- Datum: nose and axis of the hull; y aft, x to port, z down.
- Job: port lower skin of a flooded underwater vehicle, y 1369 to 3454, from x 2 at the keel to z 252 on the flank.
- Outer radius 480 at y 1200, 594 at 1500, 741 at 2000, 792 at 2500, 800 at 3000, 794 at 3500, in a fair curve.
- Four rims, 60 wide, take M8 screws at y 1383, 2188, 3026 and 3440. Each has threads 30, 38, 74 and 86 degrees below the horizontal. The first three rims slide 4 mm either way along the hull, as the skin grows and shrinks; the fourth is fixed.
- Units that look or pass through at x 0, by diameter and y: 60 at 1500, 90 at 1630, 190 at 1830, 170 at 2050, and a drop weight of 180 at 3280. A 50 mm probe stands out at x 100, y 1560.
- In a lift up to 1 m of water stands on it from inside.
- At least 0.011 m² of drain near the keel, between y 2400 and 2900.
- Seawater, -10 to 50 °C; 20 a year; no composite lay-up.

One metre of water is 10 kPa, and it pushes the panel off its rims. The second rim carries about 5.7 kN of that, so all four of its threads are used, at 1.4 kN a screw on average. They aren't evenly spaced: the one at 74 degrees holds 24 degrees of the arc, 0.26 m² at 9.4 kPa, and takes 2.4 kN. That is 13 MPa under its head, which PVC bears. With two screws the average would be twice as much.

Between rims the panel's curve stiffens it, so PVC sheet, formed over a plug, will do, and needs no lay-up. It starts at 11 mm and finishes at 9, which leaves 4.2 mm under the countersunk heads.

Each unit on the keel line gets half of a round opening, 10 mm clear all round, and the other panel has the other half. The probe has a 70 mm hole of its own.

Two 90 mm holes at x 130 drain it, 0.0127 m² together.

The part in CadQuery (millimetres):

```python
"""Fore belly port.

Here z runs down, as in the brief, but x runs to starboard: the panel lies at negative x.
"""

import math
import cadquery as cq

LENGTH = 6500
AXIS = 800  # height of the hull's axis
OFFSETS = [(0, 50), (300, 128), (600, 250), (900, 372), (1200, 480), (1500, 594), (1750, 680), (2000, 741), (2500, 792),
           (3000, 800), (3500, 794), (4000, 771), (4500, 717), (5000, 622), (5500, 482), (6000, 312), (6425, 119)]  # y, radius
BAND = 90  # the fair line is followed in straight lengths up to this
SKIN = 9
SEAM, SEAM_Z = 4, 250  # width of the seams, height of the flank seams
SKIN_ANGLES = (38, 74)  # below the horizontal: flush screws on each rim
BELLY_ANGLES = (86, 30)  # below the horizontal: more screws in the belly, which carries the flood water in a lift
SKIN_ROW = 16  # from a ring seam to its screws
COUNTERSINK = 18.6
FLOOD_D, FLOOD_X = 90, 130
FORE_FLOOD_Y = (2450, 2850)
WEBS, WEB_T = (1410, 2225, 3060, 3485, 4320, 4745, 5525), 15  # fore faces
RIM_W = 60
RIM_AFT = (4, 5, 7)  # rims that lie behind their web
SLIDING_RIMS = (0, 1, 2, 4, 5, 6)
RIM_FLOAT = 4
RELEASE_Y = 3280
WEIGHT_HOLE = 200
PROBE_X, PROBE_Y, PROBE_HOLE = 100, 1560, 70  # the probes stand out of the belly, in the free stream
BELLY_SENSORS = {"Laser projector": (60, 1500), "Down camera": (90, 1630), "Multibeam sonar": (190, 1830),
                 "Doppler log": (170, 2050)}  # diameter, y
SENSOR_GAP = 10  # round a sensor in its window
ROTOR_Y = 5580
ROTOR_W = 100
BULKHEAD_Y = 5720
BULKHEAD_T = 20
CLEARANCE = 9
WEB_FACES = [(y, y + WEB_T) for y in WEBS] + [(BULKHEAD_Y, BULKHEAD_Y + BULKHEAD_T)]
RIM_GAPS = [RIM_FLOAT * (k in SLIDING_RIMS) for k in range(len(WEB_FACES))]
RIMS = [back + RIM_GAPS[k] if k in RIM_AFT else front - RIM_GAPS[k] - RIM_W for k, (front, back) in enumerate(WEB_FACES)]  # fore faces
FAIR_LINE = cq.Edge.makeSpline([cq.Vector(y, r, 0) for y, r in OFFSETS])
LOFTING = [FAIR_LINE.positionAt(k / 500).toTuple()[:2] for k in range(501)]
BREAKS = sorted([0, *RIMS, *(y + RIM_W for y in RIMS), ROTOR_Y, ROTOR_Y + ROTOR_W, OFFSETS[-1][0]])
STATIONS = [a + (b - a) * k / n for a, b in zip(BREAKS, BREAKS[1:]) for n in [1 if a == ROTOR_Y else math.ceil((b - a) / BAND)] for k in range(n)] + BREAKS[-1:]


def between(rows, y):
    k = min(max(sum(row[0] <= y for row in rows), 1), len(rows) - 1)
    (y0, r0), (y1, r1) = rows[k - 1], rows[k]
    return r0 + (r1 - r0) * (y - y0) / (y1 - y0)


def lines(depth):
    """The hull's line, so far below its surface."""
    return [(y, between(LOFTING, y) - depth * math.hypot(1, (between(LOFTING, y + 20) - between(LOFTING, y - 20)) / 40)) for y in STATIONS]


LINES = {depth: lines(depth) for depth in (0, SKIN)}


def radius(y, depth=0):
    return between(LINES[depth], y)


def slope(y):
    return radius(y + 0.5) - radius(y - 0.5)


def profile(y0, y1, depth=0):
    return [(radius(y, depth), y) for y in (y0, *(s for s in STATIONS if y0 + 0.1 < s < y1 - 0.1), y1)]


def on_skin(angle, y):
    """A frame on the hull's port surface: z outward, y aft."""
    return (cq.Location((0, 0, 0), (0, 1, 0), angle - 90)
            * cq.Location((0, y, radius(y)))
            * cq.Location((0, 0, 0), (1, 0, 0), math.degrees(math.atan(slope(y)))))


def on_back(x, y):
    return on_skin(math.degrees(math.acos(x / radius(y))), y)


SCREW_ROW = [round(y + RIM_W / 2 - 24 * slope(y + RIM_W / 2)) for y in RIMS]  # the screws lean with the skin
FORE_SEAM = SCREW_ROW[0]
AFT_SEAM = SCREW_ROW[3]
SCREW_Y = (FORE_SEAM + SKIN_ROW, SCREW_ROW[1], SCREW_ROW[2], AFT_SEAM - SKIN_ROW)
FORE_BELLY_SCREWS = [on_skin(angle, y) for y in SCREW_Y for angle in SKIN_ANGLES + BELLY_ANGLES]
FORE_PANEL = (FORE_SEAM + SEAM / 2, AFT_SEAM - SEAM / 2)


def quarter(y0, y1):
    """The skin between the centre seam and the port flank seam."""
    shell = (
        cq.Workplane("XY")
        .polyline(profile(y0, y1) + profile(y0, y1, SKIN)[::-1])
        .close()
        .revolve(360, (0, 0), (0, 1))
    )
    room = (
        cq.Workplane("XY")
        .box(AXIS, LENGTH, AXIS, centered=False)
        .translate((-AXIS - SEAM / 2, 0, SEAM_Z + SEAM / 2))
    )
    return shell.intersect(room)


def belly_openings():
    """Diameter, x and y of the openings that are cut straight down."""
    windows = [(d + 2 * SENSOR_GAP, 0, y) for d, y in BELLY_SENSORS.values()]
    return windows + [(WEIGHT_HOLE, 0, RELEASE_Y), (PROBE_HOLE, -PROBE_X, PROBE_Y)]


def make_fore_belly_port():
    """Drawn upside down, as it is formed."""
    panel = quarter(*FORE_PANEL)
    for d, x, y in belly_openings():
        panel = panel.cut(cq.Workplane("XY").center(x, y).circle(d / 2).extrude(AXIS))

    # A countersink starts 1 mm out, to run clear of a curved face.
    sink_r, hole_r = COUNTERSINK / 2 + 1, CLEARANCE / 2
    screw = (
        cq.Workplane("XZ")
        .polyline([(0, 1), (sink_r, 1), (hole_r, 1 - (sink_r - hole_r)), (hole_r, -2 * SKIN), (0, -2 * SKIN)])
        .close()
        .revolve(360, (0, 0), (0, 1))
        .val()
    )
    for at in FORE_BELLY_SCREWS:
        panel = panel.cut(cq.Workplane(obj=screw.moved(at)))

    flood = cq.Workplane("XY").circle(FLOOD_D / 2).extrude(2 * SKIN, both=True).val()
    for y in FORE_FLOOD_Y:
        panel = panel.cut(cq.Workplane(obj=flood.moved(on_back(FLOOD_X, y))))
    return panel


result = make_fore_belly_port()
```
